Four equal leaves, a quarter turn apart and each tilted 25° about its own centreline, form the 5.8 GHz video antenna on top of a racing quadcopter, and this is one leaf. Both ends are soldered to a thin upright cable 1.3 mm from its axis and 120° apart in the leaf's plane, one to the shield and one to the core, and the loop measured from the axis round and back should be one wavelength, 49 mm inside its plastic cover. The cover leaves 14.5 mm of radius in the leaf's plane, crashes shake it at about 150 g, and 16,000 are needed a year.

A conductor that solders well and keeps its bends is all this needs, so it is 0.8 mm copper wire, formed flat on a wire bender. At about 0.2 g, the leaf pulls on its joints with only 0.3 N in a crash.

The length comes first. Two straight legs of 8.8 mm run out from the cable, 120° apart. Each turns through 90° at 1.6 mm radius, twice the wire's diameter, into a 1.6 mm straight. An arc of 9.85 mm radius joins them. The wire is 46.5 mm long, and the 1.3 mm from each end to the axis brings the loop to 49 mm.

The arc is tighter than one centred on the cable would be, and the leaf reaches 13.9 mm from the axis, inside the 14.5 mm allowed. Both halves are the same, so the piece has no wrong way up before soldering.

The model, in build123d:

```python
"""Lobe. One leaf of the skew-planar antenna, flat in its own xy plane: out from the shield, round, and back to the core."""

import math
from build123d import *

LOBE_WIRE = 0.8
LOBE_START = 1.3
LOBE_LEG = 8.8
LOBE_BEND_R = 1.6
LOBE_FLAT = 1.6
LOBE_SPAN = 120


def polar(radius, angle, centre=(0, 0)):
    return (centre[0] + radius * math.cos(math.radians(angle)), centre[1] + radius * math.sin(math.radians(angle)))


LOBE_ARC_R = LOBE_START + LOBE_LEG + LOBE_BEND_R - (LOBE_BEND_R + LOBE_FLAT) / math.tan(math.radians(LOBE_SPAN / 2))
LOBE_MOVES = [(LOBE_LEG, 90, LOBE_BEND_R), (LOBE_FLAT, LOBE_SPAN, LOBE_ARC_R), (LOBE_FLAT, 90, LOBE_BEND_R), (LOBE_LEG, 0, 0)]  # feed, bend, radius

with BuildPart() as lobe:
    with BuildLine() as path:
        at, way = polar(LOBE_START, -LOBE_SPAN / 2), -LOBE_SPAN / 2
        for feed, angle, radius in LOBE_MOVES:
            at = PolarLine(at, feed, way) @ 1
            if angle:
                at = JernArc(at, polar(1, way), radius, angle) @ 1
            way += angle
    with BuildSketch(Plane((*polar(LOBE_START, -LOBE_SPAN / 2), 0), z_dir=(*polar(1, -LOBE_SPAN / 2), 0))):
        Circle(LOBE_WIRE / 2)
    sweep(path=path.line)

result = lobe.part
```
